A screw in a robot's drum moves a nut to and fro, which swings the tool arm. Positions run forward from the rear face of its drive gear.

- Gear: 0 to 8, bore 8.06 with a flat.
- Lock nut M10x0.75: 8.5 to 13.
- Two thrust bearings, bore 10: 13 to 21 and 23 to 31.
- Nut: Tr12x3, 18 long; its centre travels from 84.6 (arm folded) to 111.4.
- Front bush: bore 8.02, 122 to 128.
- Loads: 1.8 kN along the screw. With the arm folded, 1.6 kN along and 560 N sideways at the nut.
- It must hold the arm with the motor off, and stop the nut when the arm is folded.
- Greased, sealed room. 60 needed each year.

The side force governs. Between the bearings and the front bush it bends the screw with about 12 N·m beside the folded nut. At the thread's run-out groove, 8.4 in diameter, that is 210 MPa, and the axial load adds 30. Tempered 42CrMo4 carries this; a soft steel would leave little margin.

Behind the groove the shank thickens to 14. Its end, at 75.5, is the stop: the folded nut lands on it, so no extra piece is needed. At 31 the same shank gives the bearings their shoulder, and the lock nut clamps them from behind.

The thread runs from 80.5 to 121.5, so the folded nut still has 13 of its 18 mm on it. Its lead angle is about 5°, so it holds with a friction above 0.09; vibration must still be tested.

All seats get smaller toward both ends, so the screw is turned from each end and assembled without splitting anything.

The part in CadQuery (millimetres):

```python
"""Lift screw. z runs forward from its gear: flatted seat, M10x0.75 for the lock nut, bearing seat, shank with the lower stop, Tr12x3, journal."""

import cadquery as cq

JOURNAL = 0.01
PIVOT_Y = -197
LIFT_GEAR_Y = -99
LIFT_GEAR_W = 8
NUT_ROOM = -221

SCREW_STOP = LIFT_GEAR_Y - PIVOT_Y - 22.5  # the nut lands on this shoulder when the arm is folded
SCREW_THREAD = (SCREW_STOP + 5, LIFT_GEAR_Y - NUT_ROOM - 0.5)

(start, end), r = SCREW_THREAD, (10 + JOURNAL) / 2
screw = (
    cq.Workplane("XZ")
    .polyline([(0, 0), (3.5, 0), (4, 0.5), (4, LIFT_GEAR_W), (4.5, LIFT_GEAR_W), (r, LIFT_GEAR_W + 0.5), (r, 31), (7, 31), (7, SCREW_STOP),
               (4.2, SCREW_STOP), (4.2, start), (6, start), (6, end - 1.5), (4.5, end), (3.98, end), (3.98, end + 6.5), (3.5, end + 7), (0, end + 7)])
    .close()
    .revolve(360, (0, 0), (0, 1))
)
flat = cq.Workplane("XY").box(2, 10, LIFT_GEAR_W, centered=(False, True, False)).translate((3, 0, 0))

result = screw.cut(flat)
```
